A palletizing robot stands on a four-legged steel pedestal. This part joins two legs at the top, and there is one on each of two opposite sides.

- Datum: underside of the pedestal's top plate, midway between the two legs.
- The legs' facing sides are vertical, 480 mm apart and 100 mm wide. Their upright edges are rounded to 15 mm, which leaves 70 mm flat. Their tops are level with the datum.
- The part must join both legs and support the top plate along the whole gap.
- Worst load: when the robot runs into its swivel stop, the pedestal is twisted by 41 kN·m. That bends each end of this part with 7 kN·m in the vertical plane, both in the same sense.
- The joint must keep the legs square to the plate for the robot's life.
- Indoors, dry and dusty.
- 1,200 a year.

The part works as the beam of a portal frame, so depth in the vertical plane matters most. I use S235 box tube, 160 × 100 × 10 mm, with the 160 upright. Its section modulus is about 185,000 mm³ with the rounded corners, so 7 kN·m gives 38 MPa, far below the 235 MPa yield. The 100 mm width matches the legs' sides, and the flat top lies against the plate.

The tube is sawn square to 480 mm and welded to both legs and the plate. Its upright walls meet the legs' rounded edges, where the square end leaves a groove, about 1 mm wide at the wall's inner face and 15 mm at its outer face. This groove is filled with weld in several runs; a plain fillet has no flat to sit on there. Its faces need no machining, as the pedestal's seats can be milled after welding.

Welding closes both ends. One 6 mm hole, 100 mm from an end in a wide side, lets the hot air out; without it, pressure would blow through the last of the weld. I turn that side toward the inside of the pedestal. Paint follows after welding.

CAD program (FreeCAD, mm):

```python
"""Pedestal side rail.

It is drawn along z from the middle of one end. In the pedestal +x points up and +y inward, and the brief's datum is at (80, 0, 240).
"""

import FreeCAD as App
import Part
from FreeCAD import Vector

TUBE, TUBE_WALL, TUBE_CORNER = (160, 100), 10, 15
LEG_SPACING = (640, 700)
SIDE_RAIL = LEG_SPACING[0] - TUBE[0]
RAIL_VENT = Vector(0, TUBE[1] / 2, 100)
RAIL_VENT_D, RAIL_VENT_DEPTH = 6, 12


def rounded_bar(width, height, radius, long):
    """A bar along z, centred on the z axis, with its four long edges rounded."""
    bar = Part.makeBox(width, height, long, Vector(-width / 2, -height / 2, 0))
    edges = [e for e in bar.Edges if abs(e.CenterOfMass.z - long / 2) < 1e-6]
    return bar.makeFillet(radius, edges)


long = SIDE_RAIL

tube = rounded_bar(*TUBE, TUBE_CORNER, long)
tube = tube.cut(rounded_bar(TUBE[0] - 2 * TUBE_WALL, TUBE[1] - 2 * TUBE_WALL, TUBE_CORNER - TUBE_WALL, long))
tube = tube.cut(Part.makeCylinder(RAIL_VENT_D / 2, RAIL_VENT_DEPTH, RAIL_VENT, Vector(0, -1, 0)))

result = tube
Part.show(result)
```
